The hollow cast base of a robot arm is open underneath and must be closed against dust and splashes. 300 plates a year.

- Datum: the base's vertical axis, x forward, heights from the floor.
- The seat faces down, 7 mm above the floor. A nitrile gasket on it is squeezed to 0.8 mm.
- Openings to cover: a circle of 310 mm on the axis, and a box 222 mm wide that runs back to x = -259.
- Room in the seat: a circle of 340 mm, and a box 246 mm wide back to x = -275.
- The seat has twelve M4 threads: on a radius of 163 mm at ±20, ±70 and ±110 degrees, and at (-180, ±117), (-255, ±117) and (-267, ±40).
- Nothing may touch the floor. The plate carries no load but the gasket's pressure.

This is a flat lid with an odd outline, so I laser cut it from DC01 sheet and zinc plate it against damp from the floor. No bend or rib is needed.

The height fixes the thickness. Of the 7 mm, the gasket takes 0.8 and an M4 button head 2.2. A 4 mm plate would put the heads on the floor. With 2 mm of sheet they clear it by 2 mm. The screws are up to 138 mm apart, so I don't go thinner, and the squeeze midway between them is still to be tested.

The outline is a disc of 338 mm joined to a rectangle 244 mm wide that ends at x = -274, which leaves 1 mm to the seat's edge all round. The twelve holes are 5 mm, half a millimetre over the usual clearance for M4, so that all twelve screws find their threads.

CAD program (build123d, mm):

```python
"""Floor plate. The origin is on the base's axis, x points forward and z down; z = 0 is the face on the gasket, 6.2 mm above the floor."""

import math
from typing import NamedTuple
from build123d import *

DRILL_POINT = 140
PITCH = {3: 0.5, 4: 0.7, 5: 0.8, 6: 1, 8: 1.25, 10: 1.5, 12: 1.75, 16: 2}
CLEARANCE = {3: 3.4, 4: 4.5, 5: 5.5, 6: 6.6, 8: 9, 10: 11, 12: 13.5, 16: 17.5}
DRUM_FOOT_D = 334
BASE_WALL = 12
BOX_WALL = 16
BOX_BACK = -275
BOX_WIDTH = 246
FLOOR_Z = 7
FLOOR_T = 2


def down(z, x=0, y=0):
    return Plane((x, y, z), (1, 0, 0), (0, 0, -1))


def polar(r, angle, x=0, y=0):
    return x + r * math.cos(math.radians(angle)), y + r * math.sin(math.radians(angle))


def on_circle(d, angles):
    return [polar(d / 2, a) for a in angles]


def bends(corners):
    """For each corner of an anticlockwise outline: the corner, the way in, the way out, the turn and the radius."""
    points = [Vector(x, y) for x, y, _ in corners]
    for k, p in enumerate(points):
        a, b = (p - points[k - 1]).normalized(), (points[(k + 1) % len(points)] - p).normalized()
        yield p, a, b, math.atan2(a.cross(b).Z, a.dot(b)), corners[k][2]


def arcs(corners):
    """For each corner: where its arc starts, its middle, its end, its centre and its turn."""
    for p, a, b, turn, r in bends(corners):
        run = r * math.tan(abs(turn) / 2)
        centre = p - a * run + Vector(-a.Y, a.X) * math.copysign(r, turn)
        yield p - a * run, centre + (p - centre).normalized() * r if r else p, p + b * run, centre, turn if r else 0


def outline(corners):
    edges, parts = [], list(arcs(corners))
    for (start, middle, end, _, turn), following in zip(parts, parts[1:] + parts[:1]):
        if turn:
            edges.append(Edge.make_three_point_arc(start, middle, end))
        if (following[0] - end).length > 1e-4:
            edges.append(Edge.make_line(end, following[0]))
    return Wire(edges)


def sharp(points):
    """Corners of a polygon, anticlockwise; a third number rounds that corner."""
    corners = [(p[0], p[1], p[2] if len(p) > 2 else 0) for p in points]
    area = sum(a[0] * b[1] - a[1] * b[0] for a, b in zip(corners, corners[1:] + corners[:1]))
    return corners if area > 0 else corners[::-1]


def spun(plane, points):
    """A profile (radius, height, corner radius) revolved about the plane's normal."""
    with BuildPart() as part:
        revolve(Plane.XZ * Face(outline(sharp(points))), Axis.Z)
    return plane * part.part


def shifted(plane, x, y):
    return Plane(plane.from_local_coords((x, y, 0)), plane.x_dir, plane.z_dir)


class Holes(NamedTuple):
    """Drilled, tapped or reamed holes from the plane down; a spot face or counterbore (diameter, height) ends on the plane."""
    name: str
    plane: Plane
    points: list
    d: float
    depth: float
    kind: str = "drill"
    through: bool = False
    spot: tuple = ()
    fine: float = 0  # pitch of a fine thread
    port: float = 0  # depth to which the tap drill goes on
    point: float = DRILL_POINT

    @property
    def pitch(self):
        return self.fine or PITCH[self.d]

    @property
    def drill(self):
        return round(self.d - self.pitch, 2) if self.kind == "tap" else self.d - 0.2 * (self.kind == "ream")

    @property
    def drilled(self):
        return self.port or self.depth + (0.5 if self.through else 3 * self.pitch if self.kind == "tap" else 1.5 * (self.kind == "ream"))

    def solids(self):
        r, core = self.d / 2, self.drill / 2
        tip = core / math.tan(math.radians(self.point / 2))
        if self.through:
            side = [(r, -self.drilled), (0, -self.drilled)]
        else:
            side = [(r, -self.depth)] + [(core, -self.depth)] * (core < r) + [(core, -self.drilled)] * (self.drilled > self.depth) + [(0, -self.drilled - tip)]
        top = [(0, self.spot[1]), (self.spot[0] / 2, self.spot[1]), (self.spot[0] / 2, 0)] if self.spot else [(0, 0)]
        hole = spun(Plane.XY, top + [(r, 0)] + side)
        return [shifted(self.plane, *p) * hole for p in self.points]

    def places(self, height=0):
        return [shifted(self.plane, *p).offset(height).location for p in self.points]


def mirrored(points):
    """The same pattern as seen from the other side."""
    return [(x, -y) for x, y in points]


FLOOR_R = DRUM_FOOT_D / 2 - 4
BOX_SCREW_Y = (BOX_WIDTH - BASE_WALL) / 2
FLOOR_POINTS = on_circle(2 * FLOOR_R, (20, 70, 110)) + [(BOX_BACK + 95, BOX_SCREW_Y), (BOX_BACK + 20, BOX_SCREW_Y), (BOX_BACK + BOX_WALL / 2, 40)]
FLOOR_HOLES = Holes("floor plate screws", down(FLOOR_Z), FLOOR_POINTS + mirrored(FLOOR_POINTS), 4, 9, "tap")
thickness = FLOOR_T
rim_only = False

with BuildPart() as sheet:
    with BuildSketch():
        Circle(FLOOR_R + 6)
        with Locations((BOX_BACK / 2 + 1, 0)):
            RectangleRounded(-BOX_BACK, BOX_WIDTH - 2, 8)
        if rim_only:
            Circle(DRUM_FOOT_D / 2 - BASE_WALL, mode=Mode.SUBTRACT)
            with Locations((BOX_BACK / 2 + BOX_WALL, 0)):
                RectangleRounded(-BOX_BACK, BOX_WIDTH - 2 * BASE_WALL, 14, mode=Mode.SUBTRACT)
        with Locations(*FLOOR_HOLES.points):
            Circle(CLEARANCE[4] / 2 + 0.25, mode=Mode.SUBTRACT)
    extrude(amount=thickness)

result = sheet.part
```
